This shaft carries one wheel of a mobile robot and drives it from a gearmotor. Taking the inner face of the inboard bearing as zero and outwards as positive, it runs in two bearings of 15 × 32 × 9 mm at 0 to 9 and 32 to 41 mm. A coupling hub with a 12 mm bore and a 4 mm keyway sits at −14.5 to −4.5 mm. The wheel's hub has a 28 mm bore with an 8 mm keyway from 49 to 84 mm, and is held by a washer and an M6 screw. The fixed bearing housing, with a 32 mm bore, ends at 45 mm. The wheel brings up to 270 N across the shaft, anywhere from 50 to 98 mm as its rollers take turns, 6 N m of torque, and 79 N of side push at the tyre, 76 mm from the axis. The build takes 240 a year.

Bending at the outboard bearing governs: 270 N × 62 mm plus 79 N × 76 mm is 23 N m. In the 15 mm journal that is 69 MPa, reversed every turn, which C45 stands without hardening. The shaft is turned from both ends, then its two keyways are milled, and it is blackened.

It steps up outwards, 12, 15, 19 and 28 mm, so bearings and coupling go on from the inner end. The 19 mm neck is the shoulder for the outboard inner ring; a circlip in a 14.3 mm groove holds the inboard one. Between the bearings the journal is eased to 14.8 mm, so only two short lengths need the press fit.

A 33 mm collar, 1 mm clear of the housing, is the stop for the wheel's hub. The 28 mm seat ends 0.5 mm short of the hub's, so the washer pulls on the hub and not on the shaft. The coupling's keyway is open at the end, so the key slides in from there.

The part in build123d (millimetres):

```python
"""Wheel shaft. z runs outwards along its axis from the robot's middle; the brief's zero, the inboard bearing's inner face, lies at z = 171."""

from build123d import *

WHEEL_X = 245  # half the track
HUB_BORE = 28
HUB_SEAT = (-25, 10)
HUB_PLAY = 0.03
KEY_B = 8
KEY_H = 7
KEY_L = 25
KEY_T1 = 4
WHEEL_BEARING, BEARING_X = (15, 20.4, 32, 9), (171, 203)  # 6002
JOURNAL_D = WHEEL_BEARING[0] + 0.006  # the middle of k6: the inner rings turn under the load
SHAFT_CLIP = (14.3, 1.1)
COUPLING_X = (136.5, 166.5)
COUPLING_HUB = 10
STUB_D, JOURNAL_X, RELIEF_D, NECK_D, COLLAR_D, COLLAR_T = 12, 168.5, 14.8, 19, 33, 3
STUB_KEY = (4, 8, 2.5, 1.8)
PITCH = {2.5: 0.45, 3: 0.5, 4: 0.7, 6: 1}
LEAD = 0.5


def turned(*profile):
    """The solid of an outline of (diameter, z) about the z axis."""
    with BuildPart() as part:
        with BuildSketch(Plane.XZ):
            Polygon(*[(d / 2, z) for d, z in profile], align=None)
        revolve(axis=Axis.Z)
    return part.part


def tapped(d, depth):
    """A blind tapped hole down from z = 0, drilled three pitches deeper."""
    core, floor = d - PITCH[d], -depth - 3 * PITCH[d]
    return turned((0, 0), (d, 0), (d, -depth), (core, -depth), (core, floor), (0, floor - 0.3 * core))


def sector(d, width, arc, z0, z1):
    """A part of a ring, with its middle on +x."""
    with BuildPart() as part:
        with BuildSketch(Plane.XZ.rotated((0, 0, -arc / 2))):
            Polygon((d / 2 - width, z0), (d / 2, z0), (d / 2, z1), (d / 2 - width, z1), align=None)
        revolve(axis=Axis.Z, revolution_arc=arc)
    return part.part


SHAFT_X = (COUPLING_X[1] - COUPLING_HUB, WHEEL_X + HUB_SEAT[1] - 0.5)
KEY_X = WHEEL_X + sum(HUB_SEAT) / 2
SHAFT_THREAD = 16


def shaft_outline():
    """From the coupling's end to the wheel's."""
    d, shoulder, collar, seat = JOURNAL_D, BEARING_X[1] + WHEEL_BEARING[3], WHEEL_X + HUB_SEAT[0], HUB_BORE - HUB_PLAY
    return [(STUB_D - 2 * LEAD, SHAFT_X[0]), (STUB_D, SHAFT_X[0] + LEAD), (STUB_D, JOURNAL_X - LEAD), (d - 2 * LEAD, JOURNAL_X - LEAD), (d, JOURNAL_X), (d, shoulder), (NECK_D, shoulder),
            (NECK_D, collar - COLLAR_T), (COLLAR_D, collar - COLLAR_T), (COLLAR_D, collar), (seat, collar), (seat, SHAFT_X[1] - LEAD), (seat - 2 * LEAD, SHAFT_X[1])]


def relief_outline():
    """The journal is eased between its two seats."""
    a, b = BEARING_X[0] + WHEEL_BEARING[3] + 1, BEARING_X[1] - 1
    return [(JOURNAL_D, a), (RELIEF_D, a + 2), (RELIEF_D, b - 2), (JOURNAL_D, b)]


STUB_KEY_X = (SHAFT_X[0] + LEAD, SHAFT_X[0] + LEAD + STUB_KEY[1])

with BuildPart() as shaft:
    add(turned((0, SHAFT_X[0]), *sorted(shaft_outline() + relief_outline(), key=lambda point: point[1]), (0, SHAFT_X[1])))
    add(sector(NECK_D, (NECK_D - SHAFT_CLIP[0]) / 2, 360, BEARING_X[0] - SHAFT_CLIP[1], BEARING_X[0]), mode=Mode.SUBTRACT)
    with BuildSketch(Plane.XZ.offset(HUB_BORE / 2 - KEY_T1)):  # keyway, DIN 6885
        with Locations((0, KEY_X)):
            SlotOverall(KEY_L, KEY_B, rotation=90)
    extrude(amount=KEY_H, mode=Mode.SUBTRACT)
    with BuildSketch(Plane.YZ.offset(STUB_D / 2 - STUB_KEY[2])):  # the coupling's keyway, open to the end
        SlotCenterPoint((0, SHAFT_X[0]), (0, STUB_KEY_X[1]), STUB_KEY[0])
    extrude(amount=STUB_KEY[0], mode=Mode.SUBTRACT)
    with Locations((0, 0, SHAFT_X[1])):
        add(tapped(6, SHAFT_THREAD), mode=Mode.SUBTRACT)

result = shaft.part
```
